A cable duct on the side of a robot's elbow is open on its outer face, and needs a lid.

The face is pear-shaped: a circle of 128 mm radius round point A, one of 78 mm round point B, and straight tangents between them. B lies 220 mm from A. Twelve M6 holes are tapped evenly round a line 9 mm inside the edge. A gasket squeezed to 1.2 mm goes between.

A 25 mm cable bundle comes up out of the duct at A, runs to B with its centre 20 mm above the face, and dives back in. Its clamp, 143 mm from A, stands 41 mm above the face. The cables flex there as the arm moves and must not rub.

Purge air inside is at up to 5 kPa. The outside is sprayed with paint and wiped with thinner. One lid per robot, 150 robots a year.

The lid must be a deep, smooth bowl with a flat rim. A sand casting in A356 gives both in one piece without welds, and at 150 a year a simple pattern is enough.

The crown stands 68 mm above the gasket with a 6 mm wall. That leaves 62 mm inside, or about 22 mm over the clamp, so the flexing bundle has room to rise. The sides lean in by 20 mm over the crown's height, far more than the mould needs for draft. With the top edge rounded by 24 mm, overspray finds no corner there and a cloth runs over it easily. At the crown's foot, a sharp inside corner with the rim would gather overspray, and the casting might tear there as it cools. A 3 mm fillet fills that corner; the spot faces cut about 0.8 mm into its edge, where it is only 0.1 mm high.

The rim follows the duct's face and is 10 mm thick. Each screw has a spot face 2 mm deep, which gives the head a flat seat on the rough casting and leaves 8 mm under it. Apart from the spot faces, only the rim's underside is milled, over its full width of 22 mm, where the gasket lies. The lid is then drilled and painted.

CAD program (OpenSCAD, mm):

```openscad
// Elbow duct cover. Point A lies on the Y axis and B at x = 188, z = 114; the duct's face is at y = 350, and the crown rises toward +Y.

$fn = 96;
eps = 0.01;

DRAFT = 1.5;
GASKET_GAP = 1.2;
CLEARANCE = 6.6;  // ISO 273, M6
COUNTERBORE = 11;  // for ISO 4762 heads, M6
SPOT_FACE = 2;

CABLE_TUBE_AT = [188, 114];
PEAR_FACE = 350;
PEAR_RIM = [128, 78];  // radii round A and B
RIM_WIDTH = 18;
SCREWS = 12;
COVER = 8;  // thickness under the screw heads

// The crown's outlines, as insets from the rim
FOOT = 16;
TOP = 36;
HEIGHT = 68;
EDGE = 24;
WALL = 6;
FILLET = 3;  // round the crown's foot, against overspray and hot tears

thick = COVER + SPOT_FACE;
lean = atan((TOP - FOOT) / (HEIGHT - thick + 1));  // of the crown's side

// The straight sides touch both circles at PEAR_ANGLE +- q
PEAR_ANGLE = atan2(CABLE_TUBE_AT[1], CABLE_TUBE_AT[0]);
span = norm(CABLE_TUBE_AT);
q = acos((PEAR_RIM[0] - PEAR_RIM[1]) / span);

function polar(r, angle) = r * [cos(angle), sin(angle)];

// The pear-shaped outline at an inset from the rim and a height
function outline(inset, z) =
    let (ra = PEAR_RIM[0] - inset,
         rb = PEAR_RIM[1] - inset,
         na = ceil($fn * (360 - 2 * q) / 360),
         nb = ceil($fn * 2 * q / 360))
    concat(
        [for (k = [0 : na])
            let (p = polar(ra, PEAR_ANGLE + q + (360 - 2 * q) * k / na))
            [p[0], p[1], z]],
        [for (k = [0 : nb])
            let (p = CABLE_TUBE_AT + polar(rb, PEAR_ANGLE - q + 2 * q * k / nb))
            [p[0], p[1], z]]);

// The edge between the side from a to b and the flat face at b, as [inset, height] points
function rounded(a, b, r, steps) =
    let (slope = atan((b[0] - a[0]) / (b[1] - a[1])),
         centre = [b[0] + r * tan((90 - slope) / 2), b[1] - r])
    [for (k = [0 : steps])
        let (t = slope + (90 - slope) * k / steps)
        centre + r * [-cos(t), sin(t)]];

// The hollow between the flange's top face and the crown's side
function foot_fillet(steps) =
    let (corner = FOOT + tan(lean),
         centre = [corner - FILLET * tan((90 - lean) / 2), thick + FILLET])
    [for (k = [0 : steps])
        let (t = 90 - (90 - lean) * k / steps)
        centre + FILLET * [cos(t), -sin(t)]];

function reversed(list) = [for (k = [len(list) - 1 : -1 : 0]) list[k]];

skin = concat(
    [[0, 0]],
    rounded([0, 0], [thick * tan(DRAFT), thick], 2, 4),
    foot_fillet(4),
    rounded([FOOT, thick - 1], [TOP, HEIGHT], EDGE, 10));

room_shoulder = [FOOT + WALL + 0.5, GASKET_GAP + COVER];
room = concat(
    [[FOOT + WALL, 0], room_shoulder],
    rounded(room_shoulder, [TOP + WALL + 1, HEIGHT - WALL], EDGE - WALL, 8));

// A solid through outlines at [inset, height], closed by its first and last one
module stack(layers) {
    rings = [for (p = layers) outline(p[0], p[1])];
    n = len(rings[0]);
    last = len(rings) - 1;
    polyhedron(
        points = [for (ring = rings) for (p = ring) p],
        faces = concat(
            [[for (j = [0 : n - 1]) j]],
            [for (k = [0 : last - 1])
                for (j = [0 : n - 1])
                    let (a = k * n + j, d = k * n + (j + 1) % n)
                    for (face = [[a, a + n, d + n], [a, d + n, d]])
                        face],
            [[for (j = [n - 1 : -1 : 0]) last * n + j]]),
        convexity = 6);
}

// A point at a distance s along the outline
function along(s, ra, rb) =
    let (line = span * sin(q),
         arc_a = ra * (360 - 2 * q) * PI / 180,
         arc_b = rb * 2 * q * PI / 180)
    s < arc_a ? polar(ra, PEAR_ANGLE + q + s / ra * 180 / PI)
    : s < arc_a + line
        ? polar(ra, PEAR_ANGLE - q) + polar(s - arc_a, PEAR_ANGLE - q + 90)
    : s < arc_a + line + arc_b
        ? CABLE_TUBE_AT + polar(rb, PEAR_ANGLE - q + (s - arc_a - line) / rb * 180 / PI)
    : CABLE_TUBE_AT + polar(rb, PEAR_ANGLE + q)
        + polar(s - arc_a - line - arc_b, PEAR_ANGLE + q + 90);

// Evenly spaced points along an outline
function round_the(ra, rb, count) =
    let (length = 2 * span * sin(q) + (ra * (360 - 2 * q) + rb * 2 * q) * PI / 180)
    [for (k = [0 : count - 1])
        let (p = along(length * (k + 0.5) / count, ra, rb))
        [round(p[0] * 10) / 10, round(p[1] * 10) / 10]];

spots = round_the(PEAR_RIM[0] - RIM_WIDTH / 2, PEAR_RIM[1] - RIM_WIDTH / 2, SCREWS);

module cuts() {
    for (spot = spots)
        translate([spot[0], spot[1], 0]) {
            // they cut the fillet's edge
            translate([0, 0, COVER])
                cylinder(d = COUNTERBORE + 1, h = SPOT_FACE + FILLET + eps, $fn = 48);
            translate([0, 0, -1])
                cylinder(d = CLEARANCE, h = COVER + 1 + eps, $fn = 48);
        }
}

translate([0, PEAR_FACE + GASKET_GAP, 0])
    rotate([90, 0, 0])
        mirror([0, 0, 1])
            difference() {
                stack(concat(reversed(room), skin));
                cuts();
            }
```
